Four of these uprights stand on the deck of an assembly cell and hold up its roof and inner walls.

From the centre of the foot, on the deck's top:
- The deck is 20 mm thick. One M8 countersunk screw comes up through it on the axis and reaches 20 mm into the post.
- The roof's underside is at 997 mm.
- A level 30 x 30 rail butts against one side, its centre at 982 mm. It has an M8 thread in its end and is pulled up by an M8 x 40 cap screw from the opposite side.
- 8 mm plastic walls stand on the deck and need an upright guide, with 8.6 mm of engagement.
- Sheet walls are fixed with M5 screws at heights that change with the product.
- Load: about 100 N of roof, walls and door gear on each post.
- 48 a year.

Plastic walls need a groove over the full height, and sheet walls need threads wherever the next product wants them. A standard 30 x 30 aluminium profile with 8.2 mm slots, 9 mm deep, gives both, so the only work is sawing, drilling and tapping. A square tube would need welded guides and fixed threads.

The post is cut to 997 mm, so the roof rests on its top. The core at the foot is tapped M8, 24 mm deep, for the 20 mm of screw that comes through the deck. The top needs no thread.

At 982 mm a cross hole takes the rail's screw: 14 mm wide down to the slot's floor, then 8.4 mm through. The head sits 9 mm deep, out of the way of a sheet wall. That leaves 40 - 21 = 19 mm of screw in the rail's end. The 100 N of load decides nothing here.

The part in CadQuery (millimetres):

```python
"""Inner post."""

import cadquery as cq

THICK = 3
PROFILE, HALF = 30, 15
SLOT, SLOT_LIP, CORE_BORE, CORE_THREAD = 8.2, 2.2, 6.8, 24
SLOT_DEPTH = 9
SLOT_ROOM = 16.5
DECK_Z = 850
STATIONS = (0, 90, 180, 270)
ROOF_Z = 1850
RAIL_Z = ROOF_Z - THICK - HALF


def symmetric(*points):
    """The right half of an outline, with its left half."""
    return [*points, *((-x, y) for x, y in reversed(points))]


def slotted_bar(length):
    """Aluminium profile with 8 mm slots: 30 x 30."""
    room = SLOT_ROOM / 2
    floor, lip, web = HALF - SLOT_DEPTH, HALF - SLOT_LIP, 1.75
    slot = (
        cq.Workplane("XY")
        .polyline(symmetric((floor - web, floor), (room, room + web), (room, lip), (SLOT / 2, lip), (SLOT / 2, HALF)))
        .close()
        .extrude(length)
    )
    body = cq.Workplane("XY").rect(PROFILE, PROFILE).extrude(length).edges("|Z").fillet(2)
    for angle in STATIONS:
        body = body.cut(slot.rotate((0, 0, 0), (0, 0, 1), angle))
    return body


length = RAIL_Z + HALF - DECK_Z

bar = slotted_bar(length)

# Core bore, opened for the thread at the foot
bar = bar.faces("<Z").workplane(origin=(0, 0, 0)).cboreHole(CORE_BORE, 8, CORE_THREAD)

# Cross hole for the M8 frame bolt, whose head sinks to the slot's floor
bar = bar.copyWorkplane(
    cq.Workplane("YZ", origin=(HALF, 0, RAIL_Z - DECK_Z))
).cboreHole(8.4, 14, SLOT_DEPTH)

result = bar
```
